Glass code disc and turn-counting magnet both ride on this hub, at the rear end of a servo motor's shaft. Distances run rearward from the rear bearing's inner ring, which is 8.9 mm across and against which the hub rests. The shaft's stub is 4.99 mm thick and ends at 5.8 mm; from 1.8 mm on, it has a flat 2 mm from the axis. The disc has an 8.1 mm bore, is 0.8 mm thick and must sit at 6.6 mm. It is centred on the turning shaft before its glue sets. The magnet, 6 × 1.5 mm, must end at 7.4 mm. Up to 1 mm the hub turns in a 12.5 mm hole, then up to 2.2 mm in one of 13 mm. It runs at 6000 rpm, and 50,000 are made a year.

The disc's seat must run true to the bore, so the hub is turned with both cut in one clamping. Brass C360 cuts cleanly, and being non-magnetic it doesn't short the magnet's field.

- The nose is 8 mm across, so it touches only the bearing's inner ring. It widens to a 10 mm body, which clears the 12.5 mm hole.
- The 2.5 mm wall takes an M2.5 set screw at 3.8 mm, over the shaft's flat. A screw 3 mm long ends flush with the body.
- A 12 mm flange, 0.8 mm thick, gives the disc a seat 2 mm wide for glue.
- The spigot is 8 mm, leaving 0.1 mm in the disc's bore. That play is wanted: the disc is centred on its track under a microscope, to 0.005 mm, not by the spigot.
- A pocket of 6.1 × 1.5 mm sinks the magnet flush, inside a wall of 0.95 mm.

The model, in OpenSCAD:

```openscad
// Encoder hub.

$fn = 96;

LEAD_IN = 0.3;
REAR_BEARING = [6, 15, 5];  // 696
REAR_BEARING_Y = 87.5;
STUB_D = 5;
STUB_END_Y = 98.3;
ENCODER_HUB_Y = REAR_BEARING_Y + REAR_BEARING[2];
HUB_NOSE_D = 8;
HUB_NOSE_L = 1;
HUB_BODY_D = 10;
HUB_FLANGE_D = 12;
HUB_FLANGE_T = 0.8;
HUB_SPIGOT_D = 8;
HUB_SPIGOT_H = 0.8;
SET_SCREW_D = 2.5;
SET_SCREW_Y = 96.3;
CODE_DISC_Y = STUB_END_Y + HUB_FLANGE_T;
TURN_MAGNET_D = 6;
TURN_MAGNET_T = 1.5;

ENCODER_HUB_L = CODE_DISC_Y + HUB_SPIGOT_H - ENCODER_HUB_Y;

// Radius and z of a round piece.
module half_section() {
    c = LEAD_IN;
    flange = STUB_END_Y - ENCODER_HUB_Y;
    face = CODE_DISC_Y - ENCODER_HUB_Y;
    pocket = TURN_MAGNET_D / 2 + 0.05;
    pocket_floor = ENCODER_HUB_L - TURN_MAGNET_T;

    polygon([
        [HUB_NOSE_D / 2, 0],
        [HUB_BODY_D / 2, HUB_NOSE_L],
        [HUB_BODY_D / 2, flange],
        [HUB_FLANGE_D / 2, flange],
        [HUB_FLANGE_D / 2, face],
        [HUB_SPIGOT_D / 2, face],
        [HUB_SPIGOT_D / 2, ENCODER_HUB_L - c],
        [HUB_SPIGOT_D / 2 - c, ENCODER_HUB_L],
        [pocket, ENCODER_HUB_L],
        [pocket, pocket_floor],
        [STUB_D / 2, pocket_floor],
        [STUB_D / 2, c],
        [STUB_D / 2 + c, 0]
    ]);
}

module hub() {
    difference() {
        rotate_extrude() half_section();
        translate([0, 0, SET_SCREW_Y - ENCODER_HUB_Y])
            rotate([-90, 0, 0])
                cylinder(d = SET_SCREW_D, h = HUB_BODY_D);
    }
}

hub();
```
